- Folding end of a drone's rotor arm: holds the arm tube and swings 90° down from a fixed block. 600 a year.
- Datum: tube axis at the block's stop face; x outward, z up, mm.
- Tube: 39.9 diameter, starting at x 14; M4 peg from above at x 52.
- Hinge: 10 mm pin across, at x 0, z -34, in a fork 20.2 wide, with two bushes of 12 mm outside diameter and 1 mm flanges.
- Block: stop face up to z 24; flat underside at z -24 stops the fold.
- Latch lever above, underside z 37.5, channel 12.4 wide: rocks 8° on a 4 mm pin at (22,33), and its hook end can sink 3° further as the latch wears. Safety pin, 4 mm, at (12,32.5). Spring, 8 mm diameter, stands at x 74, z 22.5.
- A cable hood 17 wide enters to x 18.
- Loads: 153 N upward at x 580; a dropped arm strikes the 90° stop with about 490 N m (estimate).

The dropped arm sets the material. A heel on the hinge tongue meets the block's underside 8 to 15 mm from the pin, over 18 × 7 = 126 mm². At 490 N m that is 43 kN and about 340 MPa, which aluminium 7075-T6 would bear: it yields at about 500.

The tongue's neck is worse off. It is shortest on the slant, from its inner corner, just under the barrel at z -24.5, to its outer flank. With the outer corner at x 18 that would be 15.8 mm, 18 wide, and 490 N m would bend it to 6 × 490,000 / (18 × 15.8²) = about 650 MPa. So the outer corner is at x 24, where the flank still clears the slitting saw by 1 mm. That makes the slant 18.2 mm and the stress about 490 MPa, which leaves the aluminium no margin. The inner corner, on the stretched side, has a radius of 0.5 mm, which still clears the block.

The pin's eye needs more than that. On the stretched side only 3.5 mm of tongue is left beside the bush, or 3.5 × 18 = 63 mm². Even with the outer corner at x 24, the middle of that wall is 18.6 mm from the middle of the wall across the bush, so the blow pulls it with 490 N m / 0.0186 m = 26 kN. The pin, pressed against it with 43 kN, wedges the eye open and adds about 8 kN. That makes 34 kN, or about 540 MPa, which is past the alloy's yield, and the block leaves no room for a thicker wall. So the socket is milled from titanium Ti-6Al-4V, which yields at about 830 MPa and makes it 1.6 times as heavy as aluminium would.

Flight is milder: 153 N × 0.58 m = 89 N m presses the stop faces together. The face is set back 0.2 mm below z = 12, so it bears near the top, far from the pin, and cannot bind beside it.

The 40 mm bore holds the tube over 66 mm and grips it over the outer 48, where it is slit. Two M4 screws close a 1.5 mm slit underneath, and the bore is cut before the slit. A 36 mm throat leaves a shoulder 1 mm short of the tube, so the peg alone sets its position.

The tongue is 18 mm wide, which leaves 0.2 mm of play with both flanges. A 12 mm rib on top carries the lever's pins, and its sloped ends limit the lever's swing.

The part in CadQuery (millimetres):

```python
"""Arm socket, of titanium Ti-6Al-4V. The folding half: clamps the tube. The top of its face carries the thrust's moment, its heel stops the fold, and its rib's two ends stop the lever either way."""

import math
import cadquery as cq

CLEAR = {2.2: 2.6, 2.5: 2.9, 2.9: 3.4, 3: 3.4, 4: 4.5, 5: 5.5, 6: 6.6}
LEAD_IN = 0.5
SLIT, SLIT_SAW = 1.5, 50  # width, and the diameter that rounds a slit's end
TUBE_D = 40
TUBE_START = 14
CLAMP_BORE, TUBE_PLAY = TUBE_D, 1  # the tube's end stays that far off the bore's shoulder
BARREL_R, BLEND = 23, 5.5
ROOT_HALF = 24
PIN_Z = -34
KNUCKLE_R = 9.5
HEEL_SPAN = (8, 15)
TONGUE_WIDTH = 18
NECK_X, NECK_CORNER = 24, 0.5  # the neck's outer corner, just clear of the slitting saw, and the radius of its inner one, which clears the block
BUSH_D = 12
RIB_WIDTH, RIB_TOP = 12, 25
CREST_PLAY = 0.3  # between the rib's crest and the lever, which rocks on its pin alone
SOCKET_LENGTH, SOCKET_THROAT = 80, 36
STOP_FOOT, STOP_RELIEF = 12, 0.2  # the socket's face bears only above this height, near the latch, and is set back below it
SOCKET_PINCH, PINCH_Z, PINCH_SEAT, PINCH_BORE = (54, 69), -26, 7.5, 8
LUG_BOTTOM = -32
SOCKET_SLIT_X, SLIT_DEPTH = 42, -18
SOCKET_PEG_X = 52
LATCH_PIVOT, LATCH_PIN_D, LATCH_SWING = (22, 33), 4, 8
TAKE_UP = 3
SAFETY_AT = (12, 32.5)
SAFETY_HOLES = (4.1, 5)
LEVER_UNDER = 37.5
SPRING_X = 74
SPRING_FOOT = 22.5
SPRING_SEAT = 8.5


def outline(corners):
    """A closed outline on a plane; a corner's third number rounds it."""
    points = [c[:2] for c in corners]
    sketch = cq.Sketch().polygon([*points, points[0]])
    for c in corners:
        if len(c) > 2:
            sketch = sketch.reset().vertices(cq.selectors.NearestToPointSelector((c[0], c[1], 0))).fillet(c[2])
    return sketch.reset()


def cross_hole(at, d, width):
    return cq.Workplane("XZ").pushPoints([at]).circle(d / 2).extrude(width / 2, both=True)


def slit(start, end):
    """The cut of a slitting saw in the plane y = 0, as its middle runs from start to end (x, z)."""
    return (
        cq.Workplane("XZ")
        .center((start[0] + end[0]) / 2, start[1])
        .slot2D(end[0] - start[0] + SLIT_SAW, SLIT_SAW)
        .extrude(SLIT / 2, both=True)
    )


def pinch_holes(places, m, seat, half, bore):
    """Across a slit, at (x, z): clearance on the -y side, from the head's seat, and a thread on the other."""
    clearance = cq.Workplane("XZ").pushPoints(places).circle(CLEAR[m] / 2).extrude(half)
    thread = cq.Workplane("XZ").pushPoints(places).circle(m / 2).extrude(-(half + 15))
    head = cq.Workplane("XZ", origin=(0, -seat, 0)).pushPoints(places).circle(bore / 2).extrude(20)
    return clearance, thread, head


KNUCKLE_BOTTOM, KNUCKLE_TOP = PIN_Z - KNUCKLE_R, PIN_Z + KNUCKLE_R
HEEL, HEEL_BOTTOM = -ROOT_HALF - PIN_Z, PIN_Z - HEEL_SPAN[1]
SOCKET_SLIT = ((SOCKET_SLIT_X, SLIT_DEPTH - SLIT_SAW / 2), (SOCKET_LENGTH + SLIT_SAW / 2 + 2, SLIT_DEPTH - SLIT_SAW / 2))

knee = LATCH_PIVOT[0] + (LEVER_UNDER - LATCH_PIVOT[1]) * math.tan(math.radians(LATCH_SWING / 2))  # where the open lever's underside crosses the shut one's
rib_end = 33

# A round barrel with straight ribs, blended into it
back = cq.Workplane("YZ", origin=(-HEEL, 0, 0))
length = SOCKET_LENGTH + HEEL
tongue = back.center(0, HEEL_BOTTOM / 2).rect(TONGUE_WIDTH, -HEEL_BOTTOM).extrude(length)
rib = back.center(0, LEVER_UNDER / 2).rect(RIB_WIDTH, LEVER_UNDER).extrude(length)
part = (
    back.circle(BARREL_R)
    .extrude(length)
    .union(tongue)
    .union(rib)
    .edges("|X")
    .filter(lambda e: abs(math.hypot(e.Center().y, e.Center().z) - BARREL_R) < 1e-4 and abs(e.Center().y * e.Center().z) > 1e-4)
    .fillet(BLEND)
)

side = [(0, STOP_FOOT), (STOP_RELIEF, STOP_FOOT), (STOP_RELIEF, KNUCKLE_TOP, NECK_CORNER), (-KNUCKLE_R, KNUCKLE_TOP, 9), (-KNUCKLE_R, PIN_Z), (-HEEL, PIN_Z - HEEL_SPAN[0]), (-HEEL, HEEL_BOTTOM), (0, HEEL_BOTTOM, 6),
        (KNUCKLE_R, KNUCKLE_BOTTOM + 2, 8), (NECK_X, -ROOT_HALF, BLEND),
        (SOCKET_PINCH[0] - 13, -ROOT_HALF, BLEND), (SOCKET_PINCH[0] - 6, LUG_BOTTOM, 4), (SOCKET_PINCH[1] + 6, LUG_BOTTOM, 4), (SOCKET_LENGTH, -ROOT_HALF),
        (SOCKET_LENGTH, RIB_TOP), (41, RIB_TOP, BLEND), (rib_end, LEVER_UNDER - (rib_end - knee) * math.tan(math.radians(LATCH_SWING))),
        (LATCH_PIVOT[0], LEVER_UNDER - CREST_PLAY), (0, LEVER_UNDER - LATCH_PIVOT[0] * math.tan(math.radians(TAKE_UP)))]
part = part.intersect(cq.Workplane("XZ").placeSketch(outline(side)).extrude(BARREL_R + 1, both=True))

# The throat and the tube's bore, with a lead-in at either end
shoulder = TUBE_START - TUBE_PLAY
bore = (
    cq.Workplane("XY")
    .polyline([
        (0, 0),
        (0, SOCKET_THROAT / 2 + LEAD_IN),
        (LEAD_IN, SOCKET_THROAT / 2),
        (shoulder, SOCKET_THROAT / 2),
        (shoulder, CLAMP_BORE / 2),
        (SOCKET_LENGTH - LEAD_IN, CLAMP_BORE / 2),
        (SOCKET_LENGTH, CLAMP_BORE / 2 + LEAD_IN),
        (SOCKET_LENGTH, 0),
    ])
    .close()
    .revolve(360, (0, 0, 0), (1, 0, 0))
)
part = part.cut(bore)

part = part.cut(cross_hole((0, PIN_Z), BUSH_D, TONGUE_WIDTH))
part = part.cut(cross_hole(LATCH_PIVOT, LATCH_PIN_D, RIB_WIDTH))
part = part.cut(cross_hole(SAFETY_AT, SAFETY_HOLES[0], RIB_WIDTH))
part = part.cut(cq.Workplane("XY", origin=(SPRING_X, 0, SPRING_FOOT)).circle(SPRING_SEAT / 2).extrude(5))
part = part.cut(cq.Workplane("XY", origin=(SOCKET_PEG_X, 0, 0)).circle(4 / 2).extrude(RIB_TOP))
for tool in pinch_holes([(x, PINCH_Z) for x in SOCKET_PINCH], 4, PINCH_SEAT, TONGUE_WIDTH / 2, PINCH_BORE):
    part = part.cut(tool)
part = part.cut(slit(*SOCKET_SLIT))

result = part
```
